- Closes the front of a 20 W servo motor, carries its front bearing and bolts it to the machine. 20,000 a year.
- Datum: mounting face, z = 0, rearward positive.
- Machine: 20 square face, pilot 16 h7 x 2 forward, two M2 threads on a 22 circle, diagonal A.
- Shaft: 5 across, running out through the pilot.
- Bearing: 11 outside, from z = 1.4 to 6.4, free to slide. A spring 10.7 across fills the 2 mm ahead of it.
- Stator: 20 square, starts at z = 14. Two 2 mm dowels on diagonal A stand 2.5 out of it and centre the bracket.
- Tie screws: M2x50 on diagonal B, same circle, heads 4 x 1.6 below the mounting face; their threads start at z = 49.
- Potted coil ends: 17.5 across, 6.35 high, on a flange 18.6 x 0.9.
- Earth: M2 ring terminal on one side.
- Loads: 26 N across at the bearing; motor heat passes to the machine.

The bracket is a compact block full of pockets and must conduct heat, so at 20,000 a year I die-cast it in A380. Pilot, bearing seat, coil room, faces and threads are then machined. The sides have 0.5 degrees of draft, from 20 square at the stator to 19.8 at the mounting face.

The 11 mm seat runs forward to z = -0.6, into the pilot, so the spring uses length that the pilot already has. A 1.4 lip with a 6.5 hole remains in front.

Two cast corner notches seat the tie screws at z = 2.2. Heads 1.6 high then lie 0.6 below the face, and 3.2 of thread engages at the far end.

The coil room is milled to 18.2 x 6.7, which leaves 0.35 round the resin for thermal paste. An 18.8 x 1 step clears the flange. The wall there is only 0.6 thick, so the clamping load goes through the corners. The dowel holes are 2.03, a sliding fit. The earth thread goes into bare metal.

The part in CadQuery (millimetres):

```python
"""Front bracket."""

import math
import cadquery as cq

FRAME, FRAME_R = 20, 1.5
FRONT_L = 14
BOLT_R = 11  # mounting face of the 20 frame: two M2 threads on a 22 circle
TIE_ANGLES, DOWEL_ANGLES = (45, 225), (135, 315)
PILOT_D, PILOT_H, SHAFT_HOLE_D = 16, 2, 6.5  # pilot 16 h7
NOTCH_R, NOTCH_DEPTH, MOUNT_SINK_D = 2.2, 2.2, 2.6
LEAD_IN = 0.3
CAST_DRAFT = 0.5
CORE_DRAFT = 4
M2 = (2, 0.4)
M2_CLEAR = 2.2
M2_HOLE = (4.2, 5)
DOWEL_DRILL = 1.85
DOWEL_HOLE = (3, 3.6)
DOWEL_SLIP = 2.03  # the dowels are pressed into the rear bracket and bonded in the stack, true to its bore; the front bracket slips over them
DRILL_POINT = 118
FRONT_ROOM_D, FRONT_ROOM_DEPTH = 18.2, 6.7  # the front room is milled out with the dowel holes, to pass over the potted coil ends
REGISTER_D, REGISTER_DEPTH = 18.8, 1
FRONT_BEARING = (5, 11, 5)
X_FRONT_BEARING = 1.4
WAVE_H = 2
X_FRONT_FLOOR = X_FRONT_BEARING - WAVE_H
X_EARTH = 2.8
EARTH_AT = 4.6


def polar(radius, angle):
    return radius * math.cos(math.radians(angle)), radius * math.sin(math.radians(angle))


def slope(angle):
    return math.tan(math.radians(angle))


TIES = [polar(BOLT_R, a) for a in TIE_ANGLES]
DOWELS = [polar(BOLT_R, a) for a in DOWEL_ANGLES]
EARTH_FACE = FRAME / 2 - (FRONT_L - X_EARTH) * slope(CAST_DRAFT)


def turned(points):
    """A solid of revolution about z, from its (radius, z) outline."""
    return cq.Workplane("XZ").polyline(points).close().revolve(360, (0, 0, 0), (0, 1, 0))


def blind_hole(d, drill, depths):
    """A tapped or reamed hole down from z = 0, with the drilled rest and the drill's point."""
    full, drilled = depths
    return turned([(0, 0.2), (d / 2, 0.2), (d / 2, -full), (drill / 2, -full), (drill / 2, -drilled), (0, -drilled - drill / 2 / slope(DRILL_POINT / 2))])


def tapped_hole(thread, depths):
    return blind_hole(thread[0], thread[0] - thread[1], depths)


def rounded_square(size, radius):
    return cq.Sketch().rect(size, size).vertices().fillet(radius)


def bracket_body(length):
    """The drafted square of a bracket, from its joint face at z = length downward."""
    return (
        cq.Workplane("XY", origin=(0, 0, length))
        .placeSketch(rounded_square(FRAME, FRAME_R))
        .extrude(-length, taper=CAST_DRAFT)
    )


def head_notch():
    """A cast corner notch that sinks a tie screw's head."""
    return (
        cq.Workplane("XY", origin=(0, 0, NOTCH_DEPTH))
        .placeSketch(rounded_square(4 * NOTCH_R, NOTCH_R - 0.1))
        .extrude(-NOTCH_DEPTH - 1, taper=-CORE_DRAFT)
    )


seat_r, floor, mouth = FRONT_BEARING[1] / 2, X_FRONT_FLOOR, FRONT_L - FRONT_ROOM_DEPTH
bracket = (
    bracket_body(FRONT_L)
    .pushPoints([(0, 0)])
    .hole(FRONT_ROOM_D, FRONT_ROOM_DEPTH)
    .pushPoints([(0, 0)])
    .hole(REGISTER_D, REGISTER_DEPTH)
    .union(turned([(0, 0), (PILOT_D / 2, 0), (PILOT_D / 2, LEAD_IN - PILOT_H), (PILOT_D / 2 - LEAD_IN, -PILOT_H), (0, -PILOT_H)]))
    .cut(turned([(0, -PILOT_H), (SHAFT_HOLE_D / 2, -PILOT_H), (SHAFT_HOLE_D / 2, floor), (seat_r, floor), (seat_r, mouth - LEAD_IN),
                 (seat_r + LEAD_IN, mouth), (0, mouth)]))
)

for x, y in TIES:
    bracket = bracket.cut(head_notch().translate((x + math.copysign(NOTCH_R, x), y + math.copysign(NOTCH_R, y), 0)))
bracket = bracket.pushPoints(TIES).hole(M2_CLEAR)

dowel_hole = blind_hole(DOWEL_SLIP, DOWEL_DRILL, DOWEL_HOLE)
m2_hole = tapped_hole(M2, M2_HOLE)
mount_hole = m2_hole.rotate((0, 0, 0), (1, 0, 0), 180)
mount_sink = turned([(0, 0), (MOUNT_SINK_D / 2, 0), (0, MOUNT_SINK_D / 2)])
for x, y in DOWELS:
    bracket = (
        bracket.cut(dowel_hole.translate((x, y, FRONT_L)))
        .cut(mount_hole.translate((x, y, 0)))
        .cut(mount_sink.translate((x, y, 0)))
    )

earth_hole = m2_hole.rotate((0, 0, 0), (0, 1, 0), -90).translate((-EARTH_FACE, EARTH_AT, X_EARTH))
result = bracket.cut(earth_hole)
```
